An axle in a toy must push a sliding acetal fork 2 mm each way while it goes on through to the wheel. Design the piece on the axle that does this.

The axle is 1.5 mm steel, knurled at this place. Along it there are 2.4 mm between a fixed gearbox face and the wheel's hub; the fork, 1.65 mm thick, stands 0.35 mm from the gearbox face. The fork's slot will be cut 0.2 mm wider than your piece. Its outer edges may be no more than 5.7 mm from the slot's middle, and each prong needs 2.2 mm of width.

Speed is 250 rpm. If the fork jams, the axle brings 40 mN m, or 20 N at mid-stroke. Greased, indoors. Quantity: 100,000 a year.

A crank pin won't do, because the axle has to pass through to the wheel. An eccentric disc lets it: the whole rim works in the fork, and the axle runs through the disc 2 mm off its centre.

The prongs leave a slot of 2 × (5.7 − 2.2) = 7.0 mm, so the disc can be 6.8 mm across. I use all of it, since the wall between bore and rim is then only 3.4 − 2 − 0.74 = 0.66 mm at its thinnest.

The disc is 1.9 mm thick. That covers the fork's full thickness and leaves 0.5 mm in all between gearbox and hub.

Nylon, PA6, slides well on the acetal fork and is tough enough to be pressed on a knurled axle. The bore is 0.012 mm under the axle's size, and the knurl bites into it. The plain disc needs only a simple mould. Slip on the axle at 40 mN m is to be tested.

The model, in CadQuery:

```python
"""Crank."""

import cadquery as cq

PIN_GRIP = 0.012
THROW = 2
AXLE_D = 1.5
CRANK_D = 6.8
CRANK_T = 1.9

result = (
    cq.Workplane("XY")
    .center(THROW, 0)
    .circle(CRANK_D / 2)
    .extrude(CRANK_T)
    .cut(cq.Workplane("XY").circle((AXLE_D - PIN_GRIP) / 2).extrude(CRANK_T))
)
```
